Two ball bearings are pressed one after the other onto a shaft in the rack drive of a stone-carving machine, and something between their inner rings must stop the second one, so that the pressing force, about 2 kN, does not cross the balls. From the first ring's face, the second ring's face belongs at 28 mm; the housing's shoulder for the second outer ring is at 27.9 mm and must not be touched. The rings measure 15 to 21.4 mm across, the outer rings begin at 21.5, the piece has to slide over a 15.01 mm seat, and it turns with the shaft in a 30 mm bore; 180 a year are needed.

The length does the work here, and the rest only has to stay out of the way. A plain ring of drawn S235 tube, faced, parted off to length and blackened, is enough.

It is 28 mm long. That puts the second bearing 0.1 mm clear of the housing's shoulder, so its outer ring can float and the two bearings are not forced against each other. The faces must be square, or they would tilt the rings.

A 16 mm bore passes the 15.01 mm seat with about 1 mm to spare. The outside is 20 mm, 0.7 mm inside the inner ring's edge all round, so it cannot rub on the outer ring or the seal. The section is 113 mm², and 2 kN presses it with 18 MPa, far below what mild steel bears.

CAD program (CadQuery, mm):

```python
"""Bearing spacer. Stops the second bearing's inner ring, so that no pressing force crosses the balls."""

import cadquery as cq

BEARING_W = 11
CARTRIDGE_LOW = -11
CARTRIDGE_TOP = 39
SPACER_D = 20
SPACER_BORE = 16
SPACER_L = CARTRIDGE_TOP - CARTRIDGE_LOW - 2 * BEARING_W

result = (
    cq.Workplane("XY")
    .circle(SPACER_D / 2)
    .circle(SPACER_BORE / 2)
    .extrude(SPACER_L)
)
```
